At the rear of a firefighting robot, the hull drops from its deck to a low shelf. This part is the wall between the two levels. Heights are from the shelf, distances forward from the wall's foot.

- It fills the 444 mm between the hull sides.
- The deck's rear edge is 115 mm forward and 160 mm up; the deck frame butts against the wall there.
- A pipe tunnel 140 mm wide runs through on the centre line. It starts 35 mm up, reaches deck height, and must stay open to the hull below. Its front end is 115 mm forward, at the rear face of the wall's top; a separate 4 mm plate, welded in afterwards, closes the deck from there to the deck frame.
- Two whip antennas stand 155 mm to each side, 50 mm forward, on seats that are welded on afterwards. Their M16 stems end at the wall, and their cables pass through it into the hull.
- The hull is leak-tested, stands in hose spray and must shed water.
- Yearly need: 200.

A watertight wall with two changes of level suits one folded sheet, because every corner made by a bend is a seam that cannot leak. I use 4 mm stainless 304, laser-cut, with two bends of 5 mm inside radius and its rim welded to the hull.

From the shelf it rises 68 mm, slopes forward at 19 degrees, then stands upright for the last 52 mm to the deck. The slope sheds water and gives the antennas a broad seat. Two 18 mm holes there pass the cables and clear the ends of the M16 stems.

The tunnel needs a notch 140.4 mm wide, 0.2 mm a side over its walls for welding. It starts 35 mm up and runs out through the top edge: the tunnel is lowered in behind the wall's top, its pipe passes on into the hull there, and the 4 mm plate closes the notch over the pipe. The 35 mm strip left below keeps both halves in one piece and in line until they are welded.

The model, in build123d:

```python
"""Tail step, in the robot's axes: the wall's foot on the shelf is at x = 545, z = 290, and forward is -x."""

from math import acos, atan2, cos, degrees, sin, tan
from build123d import *

HULL_HALF = 230
SIDE_T = 8
SKIN_T = 4
INNER_HALF = HULL_HALF - SIDE_T
DECK_Z = 450
TAIL_Z = 290
DECK_REAR = 430
STEP_X = 545
STEP_HIGH, STEP_LOW = (DECK_REAR, 398), (STEP_X, 358)
SKIN_R = 5
STEP_ANGLE = atan2(STEP_HIGH[1] - STEP_LOW[1], STEP_X - DECK_REAR)
TUNNEL_WAY = 70.2
TUNNEL_Z = 325
ANTENNA_X = 495
ANTENNA_Y = 155
SEAT_Z = STEP_HIGH[1] - (ANTENNA_X - DECK_REAR) * tan(STEP_ANGLE)
CUT = Mode.SUBTRACT


def rounding(before, corner, after, radius):
    """Start, middle and end of the arc that rounds a corner."""
    back, on = (before - corner).normalized(), (after - corner).normalized()
    half = acos(back.dot(on)) / 2
    return corner + back * (radius / tan(half)), corner + (back + on).normalized() * (radius / sin(half) - radius), corner + on * (radius / tan(half))


def outline(*corners, plane=Plane.XY):
    """A closed sketch through corners (x, y) or (x, y, radius)."""
    points = [Vector(*c[:2]) for c in corners]
    runs = [rounding(points[k - 1], p, points[(k + 1) % len(points)], c[2]) if len(c) > 2 else (p,) for k, (p, c) in enumerate(zip(points, corners))]
    with BuildSketch(plane) as sketch:
        with BuildLine():
            for k, run in enumerate(runs):
                if (runs[k - 1][-1] - run[0]).length > 1e-6:
                    Line(runs[k - 1][-1], run[0])
                if len(run) > 1:
                    ThreePointArc(*run)
        make_face()
    face = sketch.sketch.face()
    return face if face.normal_at().dot(plane.z_dir) > 0 else -face


def rectangle(x0, x1, y0, y1, radius=0, plane=Plane.XY):
    return outline(*[(x, y, radius) if radius else (x, y) for x, y in ((x0, y0), (x1, y0), (x1, y1), (x0, y1))], plane=plane)


def discs(diameter, points=((0, 0),), plane=Plane.XY):
    with BuildSketch(plane) as sketch:
        with Locations(*points):
            Circle(diameter / 2)
    return sketch.sketch


def holes(plane, points, diameter, depth):
    """Holes that go in from a face."""
    extrude(discs(diameter, points, plane), -depth, mode=CUT)


def fold(path, thickness, radii, half_widths):
    """A folded sheet across y: a flat for each run of the path (x, z) and a bend at each corner. The metal lies left of the path."""
    points, across = [Vector(x, 0, z) for x, z in path], Vector(0, 1, 0)
    radii = radii if isinstance(radii, list) else [radii] * (len(path) - 2)
    halves = half_widths if isinstance(half_widths, list) else [half_widths] * len(path)
    start = points[0]
    for k in range(1, len(points)):
        way = (points[k] - points[k - 1]).normalized()
        left, end = way.cross(across), points[k]
        if k < len(points) - 1:
            on = (points[k + 1] - points[k]).normalized()
            hand = 1 if on.dot(left) > 0 else -1
            radius = radii[k - 1] + thickness * (hand > 0)
            end, _, resume = rounding(points[k - 1], points[k], points[k + 1], radius)
        length = (end - start).length
        extrude(outline((0, -halves[k - 1]), (length, -halves[k]), (length, halves[k]), (0, halves[k - 1]), plane=Plane(start, way, left)), thickness)
        if k < len(points) - 1:
            revolve(rectangle(0, thickness, -halves[k], halves[k], plane=Plane(end, left, way)), Axis(end + left * (hand * radius), way.cross(on)), degrees(acos(way.dot(on))))
            start = resume


with BuildPart() as step:
    fold([(STEP_X, TAIL_Z), STEP_LOW, STEP_HIGH, (DECK_REAR, DECK_Z)], SKIN_T, SKIN_R, INNER_HALF)
    extrude(rectangle(-TUNNEL_WAY, TUNNEL_WAY, TUNNEL_Z, DECK_Z, plane=Plane.YZ.offset(STEP_X)), -130, mode=CUT)
    slope = Plane((ANTENNA_X, 0, SEAT_Z), (0, 1, 0), (sin(STEP_ANGLE), 0, cos(STEP_ANGLE)))
    holes(slope, [(-ANTENNA_Y, 0), (ANTENNA_Y, 0)], 18, SKIN_T)

result = step.part
```
